What we need here is the seal under the lid of a motor's terminal box. It must keep out dust and water jets to IP55, and survive being opened now and then for wiring.

The box rim is 114 mm square with 8 mm corner radii. Its wall is 3 mm thick and thickens at the corners round four M5 threaded holes, which lie at ±49 mm from the centre both ways. The lid has the same outline. The gap between rim and lid is 1.2 mm once the screws are tight. Temperatures are those of a warm motor. 3,000 boxes are built each year.

A flat rim and a fixed outline suit a gasket cut from sheet on a steel-rule die. EPDM stands heat and weather and springs back when the lid is opened.

The sheet is 1.5 mm thick and is squeezed to 1.2 mm, or 20 %. No metal stop holds the lid at that gap, so each screw is turned only 3/8 of a turn, or 0.3 mm, after the lid rests on the rubber all round; more would crush the gasket. The band is 4 mm wide along the sides, 1 mm more than the wall. The extra lies on the inside, so where the gasket shifts outward by up to 1 mm it still covers the rim. On the opposite side it then bares as much of the rim's outer edge, but at least 2 mm of the 3 mm stays covered.

At the corners the rubber widens to surround the screws. Their 5.5 mm holes have at least 2.7 mm of rubber on the inner side. Once in, the screws also keep the gasket from shifting.

The part in OpenSCAD (millimetres):

```openscad
// Lid gasket.

$fn = 96;

WALL = 4;
GASKET_T = 1.5;
BOX_W = 114;
LID_SCREW = 49;

thick = GASKET_T;
d = 5.5;  // clearance for M5
eps = 0.01;

// The terminal box from above.
module box_outline() {
    offset(r = 8) square(BOX_W - 2 * 8, center = true);
}

// The inside of the box keeps clear of the four lid screws.
module box_inside(inset) {
    side = BOX_W / 2 - inset;
    boss = LID_SCREW - 5.5;
    // outer corners rounded by 3, inner ones by 5.5
    offset(r = 3) offset(delta = -3)
        offset(r = -5.5) offset(delta = 5.5)
            union() {
                square([2 * side, 2 * boss], center = true);
                square([2 * boss, 2 * side], center = true);
            }
}

difference() {
    linear_extrude(thick) box_outline();
    translate([0, 0, -eps]) linear_extrude(thick + 2 * eps) box_inside(WALL);
    for (x = [-1, 1], y = [-1, 1])
        translate([x * LID_SCREW, y * LID_SCREW, -eps])
            cylinder(d = d, h = thick + 2 * eps);
}
```
